Two upright electric actuators lift the seeder of a field robot. Each hangs by its upper eye under a cross beam, between a pair of these parts.

- Beam: steel tube 70 mm wide with 6 mm corner radii and a 3 mm wall; its underside is the datum.
- Pin axis: 50 mm below the datum, parallel to the beam and under its middle.
- Actuator eye: 38 mm wide, 32 mm across. The body widens 36 mm below the pin axis and must stay clear.
- Pin: 16 mm, the same as at most other lift joints, with room for 64 mm of parts between its head and retaining ring, and a little play besides.
- The actuator swings about 1 degree each way.
- Peak force: 5 kN an actuator, shared by its pair.
- Outdoors, with 200 needed a year.

The common pin sets the thickness. Its 64 mm grip, less 40 mm for the 38 mm eye with 1 mm each side, leaves 12 mm for each plate. Strength alone would need far less: beside the hole (44 - 16.25) x 12 = 333 mm² carries 2.5 kN, only 7.5 MPa. One pin length for many joints is worth the extra steel.

The outline is an eye of 22 mm radius that widens along tangents to a 56 mm root. The beam's flat underside is 70 - 2 x 6 = 58 mm wide, so the root stands wholly on the flat and gets a straight weld. The eye ends 22 mm below the pin, 14 mm short of where the actuator widens.

The plates are laser-cut from S235. Welding would pull two finished holes out of line, so each pair is drilled to 16.25 mm together, after it is on the beam.

The part in build123d (millimetres):

```python
"""Ram hanger."""

import math
from build123d import *

CENTRE = [(0, 0)]
SIDE_BEAM_Z = 1490
CROSS_X = (-1105, 770)
PIN_D = 16
RAM_TOP = (CROSS_X[1], 1440)
RAM_LUG_T = 12
FOOT_UP = (Align.CENTER, Align.CENTER, Align.MIN)


def rod(d, z0, z1, at=CENTRE, plane=Plane.XY, mode=Mode.ADD):
    with Locations(*[plane.location * Pos(x, y, z0) for x, y in at]):
        Cylinder(d / 2, z1 - z0, align=FOOT_UP, mode=mode)


def bore(d, z0, z1, at=CENTRE, plane=Plane.XY):
    rod(d, z0, z1, at, plane, Mode.SUBTRACT)


def outline(points, radius=0, plane=Plane.XY):
    """A polygon; a point's third number, or else radius, rounds its corner."""
    turning = sum(a[0] * b[1] - a[1] * b[0] for a, b in zip(points, points[1:] + points[:1]))
    with BuildSketch(plane) as sketch:
        Polygon(*[p[:2] for p in points[::1 if turning > 0 else -1]], align=None)
        for p in points:
            if r := (p[2] if len(p) > 2 else radius):
                fillet(sketch.vertices().sort_by_distance((*p[:2], 0))[0], r)
    return sketch.sketch


def plate(sketch, t, holes=(), windows=()):
    """A flat piece with round holes (d, x, y) and windows."""
    with BuildPart() as part:
        extrude(sketch, t, dir=(0, 0, 1))
        for d, x, y in holes:
            bore(d, 0, t, [(x, y)])
        for window in windows:
            extrude(window, t, dir=(0, 0, 1), mode=Mode.SUBTRACT)
    return part.part


def lug(root, t, r=26, window=None):
    """A pin's eye at the origin, standing on the edge that root's points give."""
    with BuildSketch() as sketch:
        Circle(r)
        ends = [(x, y, math.atan2(y, x) + s * math.acos(r / math.hypot(x, y))) for (x, y), s in ((root[0], -1), (root[-1], 1))]
        touch = [(r * math.cos(a), r * math.sin(a)) for _, _, a in ends]
        add(outline([(0, 0), touch[0], *root, touch[1]]))
    return plate(sketch.sketch, t, windows=[window]) if window else plate(sketch.sketch, t, [(PIN_D + 0.25, 0, 0)])


z = SIDE_BEAM_Z - RAM_TOP[1]

result = lug([(28, z), (-28, z)], RAM_LUG_T, 22)
```
